This is the output body of a 52 N m tightening spindle: it is the fixed ring for two planetary stages, and the spindle hangs from its nose. From the rear face it meets a 44.3 x 1 mm washer at 0; 30-tooth planets on a 12.6 mm orbit, 1.1 to 11.1 mm; 24-tooth planets on 14.4 mm, 34.1 to 52.6 mm (all module 0.6, 20 degrees, shift -0.3); two 17 x 30 x 7 mm bearings at 63.5 and 76.5 mm, with a 27 x 29.9 x 6 mm spacer between their outer rings and a 30 x 1.2 mm circlip at their rear; and a 30 x 7 mm seal at 86 mm. Outside, a socket with M48 x 1 and a 49 mm sealed pilot ends at 16.5 mm and is drawn up to 50 N m, and the spindle's next module, with an M54 x 1 thread and a 44 mm collar, screws over the last 12 mm, to 97.5, at 160 N m with a 50 mm spanner. The planets load it with 12 and 39 N m; 400 a year.

One piece takes the gear reaction straight to the nose thread, with no joint in between. I turn it from 42CrMo4 as sold and cut the 72 teeth last, so no quench moves them. They run 52 mm without a break through both stages and end in a groove 7 mm wide, where the shaping cutter runs out.

The bearings and gears load from the rear, since the 42 mm tooth tips let the 30 mm bearings pass. A circlip groove holds the bearings against a 27 mm land.

The thinnest wall is 1.0 mm, between the tooth roots and the thread relief. Drawing up the M48 joint pulls it with about 5 kN, or 35 MPa. Over the heavily loaded second stage, but for its first 1.4 mm beside the spanner flats, the 54 mm outside leaves 4.8 mm.

Six flats, 50 mm across, take the spanner from any side.

The model, in CadQuery:

```python
"""Gear housing."""

import math
import cadquery as cq

BODY_D = 56
X_GEAR = 314
X_NOSE = 395
LEAD_IN = 0.5
JOINT_D = 48
PILOT_D, PILOT_L, PILOT_PLAY = 49, 5, 0.04
SPIGOT_D = PILOT_D - PILOT_PLAY
RELIEF_D, RELIEF_W = 46.4, 2
GLAND_W = 2
GLAND_DEPTH = 1.2
GLAND_D, GLAND_AT = PILOT_D - 2 * GLAND_DEPTH, 2.5
OUTPUT_BEARING = (17, 30, 7)
OUTPUT_SEAL = (17, 30, 7)
BORE_CLIP_30 = (31.4, 1.2, 3, 4.8, 2, 5.5)
CLIP_PLAY = 0.1
X_OUTPUT_BEARINGS, X_OUTPUT_SEAL = (361, 374), 383.5
MODULE, PRESSURE_ANGLE, SHIFT, BACKLASH = 0.6, 20, 0.3, 0.025
RING_TEETH = 72
RING_TIP_D, RING_ROOT_D = MODULE * (RING_TEETH - 2), MODULE * (RING_TEETH + 2.5 - 2 * SHIFT)
TOOTH_CHAMFER = 0.3
X_RING_GEAR, RING_TEETH_END, RUN_OUT_D, RUN_OUT_L = 297.5, 53, 44.8, 7
END_WASHER = (13, 44.3, 1)
COLLAR_L, COLLAR_BORE = END_WASHER[2], END_WASHER[1] + 0.2
GEAR_D = 54
FLATS_AF = 50
FLATS_L = 19
FLATS_RUN_OUT = 2
NOSE_D = 54
NOSE_L = 12
NOSE_RELIEF_D = 52.4
NOSE_RELIEF_W = 4
NOSE_BORE_D, NOSE_BORE_L = 44, 4  # centres the next module


def spigot_grooves(shoulder, way):
    """O-ring gland and thread relief of a spigot that points that way from its shoulder."""
    return [(GLAND_D, shoulder + way * GLAND_AT - GLAND_W / 2, GLAND_W), (RELIEF_D, shoulder + way * (PILOT_L + RELIEF_W / 2) - RELIEF_W / 2, RELIEF_W)]


def spigot(shoulder, way, length):
    pilot_end = shoulder + way * PILOT_L
    return [(SPIGOT_D, shoulder), (SPIGOT_D, pilot_end, 0.4), (JOINT_D, pilot_end), (JOINT_D, shoulder + way * length, 0.7)][::way]


def clip_groove(clip, z):
    return (clip[0], z, clip[1] + CLIP_PLAY)


GEAR_SHOULDER, GEAR_L, GEAR_FLOOR = X_GEAR - X_RING_GEAR, X_NOSE - X_RING_GEAR, RING_TEETH_END + RUN_OUT_L
GEAR_SEAT, GEAR_SEAL_SEAT, GEAR_LAND_D = X_OUTPUT_BEARINGS[1] + OUTPUT_BEARING[2] - X_RING_GEAR, X_OUTPUT_SEAL - X_RING_GEAR, 27
NOSE_FROM = GEAR_L - NOSE_L
NOSE_RELIEF = [(GEAR_D, NOSE_FROM - NOSE_RELIEF_W), (NOSE_RELIEF_D, NOSE_FROM - NOSE_RELIEF_W + 1.5), (NOSE_RELIEF_D, NOSE_FROM - 0.8), (NOSE_D, NOSE_FROM)]
GEAR_OUT = [*spigot(GEAR_SHOULDER, -1, GEAR_SHOULDER), (GEAR_D, GEAR_SHOULDER, LEAD_IN), *NOSE_RELIEF, (NOSE_D, GEAR_L, 0.7)]
GEAR_BORE = [(COLLAR_BORE, 0, 0.3), (COLLAR_BORE, COLLAR_L), (RING_TIP_D, COLLAR_L, TOOTH_CHAMFER), (RING_TIP_D, GEAR_FLOOR),
             (OUTPUT_BEARING[1], GEAR_FLOOR, LEAD_IN), (OUTPUT_BEARING[1], GEAR_SEAT), (GEAR_LAND_D, GEAR_SEAT),
             (GEAR_LAND_D, GEAR_SEAL_SEAT), (OUTPUT_SEAL[1], GEAR_SEAL_SEAT), (OUTPUT_SEAL[1], GEAR_L - NOSE_BORE_L, LEAD_IN), (NOSE_BORE_D, GEAR_L - NOSE_BORE_L), (NOSE_BORE_D, GEAR_L, LEAD_IN)]
GEAR_GROOVES = spigot_grooves(GEAR_SHOULDER, -1)
GEAR_RECESSES = [(RUN_OUT_D, RING_TEETH_END, RUN_OUT_L), clip_groove(BORE_CLIP_30, X_OUTPUT_BEARINGS[0] - BORE_CLIP_30[1] - CLIP_PLAY - X_RING_GEAR)]


def polar(radius, angle):
    return radius * math.cos(math.radians(angle)), radius * math.sin(math.radians(angle))


def outline(outside, bore):
    """The (diameter, z) points round a half section, outside first, with the chamfers cut."""
    corners = outside + bore[::-1]
    points = []
    for k, (d, z, *edge) in enumerate(corners):
        if not any(edge):
            points.append((d, z))
            continue
        for other in (corners[k - 1], corners[(k + 1) % len(corners)]):
            part = edge[0] / math.hypot((other[0] - d) / 2, other[1] - z)
            points.append((d + (other[0] - d) * part, z + (other[1] - z) * part))
    return points


def turned(outside, bore, grooves=(), recesses=()):
    points = [(d / 2, z) for d, z in outline(outside, bore)]
    body = cq.Workplane("XZ").polyline(points).close().revolve(360, (0, 0, 0), (0, 1, 0))
    for d, z, width in grooves:
        body = body.cut(cq.Workplane("XY", origin=(0, 0, z)).circle(BODY_D).circle(d / 2).extrude(width))
    for d, z, width in recesses:
        body = body.cut(cq.Workplane("XY", origin=(0, 0, z)).circle(d / 2).extrude(width))
    return body


def flank(teeth, shift, thinning, low_d, high_d):
    """(radius, half the tooth's angle) up one involute flank."""
    pitch_r, pressure = MODULE * teeth / 2, math.radians(PRESSURE_ANGLE)
    base_r = pitch_r * math.cos(pressure)
    at_base = (MODULE * (math.pi / 2 + 2 * shift * math.tan(pressure)) - thinning) / (2 * pitch_r) + math.tan(pressure) - pressure
    first = max(low_d / 2, base_r)
    radii = [first + (high_d / 2 - first) * (k / 4) ** 1.5 for k in range(5)]
    return [(r, math.degrees(at_base - math.tan(math.acos(base_r / r)) + math.acos(base_r / r))) for r in radii]


RING_FLANK = flank(RING_TEETH, -SHIFT, -BACKLASH, RING_TIP_D - 0.2, RING_ROOT_D)


def ring_gaps(length):
    """The gaps of the ring gear, which has one on +X."""
    low, middle, high = RING_FLANK[0], RING_FLANK[3], RING_FLANK[4]
    gap = (
        cq.Workplane("XY")
        .moveTo(*polar(*low))
        .threePointArc(polar(*middle), polar(*high))
        .lineTo(*polar(high[0], -high[1]))
        .threePointArc(polar(middle[0], -middle[1]), polar(low[0], -low[1]))
        .close()
        .extrude(length)
        .val()
    )
    return cq.Workplane("XY").polarArray(0, 0, 360, RING_TEETH).eachpoint(lambda loc: gap.moved(loc))


def spanner_flat(across, end):
    """The room of a flat on +X, which runs out round at z = end."""
    return (
        cq.Workplane("XY")
        .box(BODY_D / 4, BODY_D / 2, 2 * FLATS_L, centered=(False, True, False))
        .edges("|Y")
        .fillet(FLATS_RUN_OUT)
        .translate((across / 2, 0, end - 2 * FLATS_L))
    )


flat = spanner_flat(FLATS_AF, GEAR_SHOULDER + FLATS_L).val()
flats = cq.Workplane("XY").polarArray(0, 0, 360, 6).eachpoint(lambda loc: flat.moved(loc))
housing = turned(GEAR_OUT, GEAR_BORE, GEAR_GROOVES, GEAR_RECESSES).cut(flats)
# the ring's teeth are cut last, in the steel as sold, so no quench moves them
housing = housing.cut(ring_gaps(RING_TEETH_END))

result = housing
```
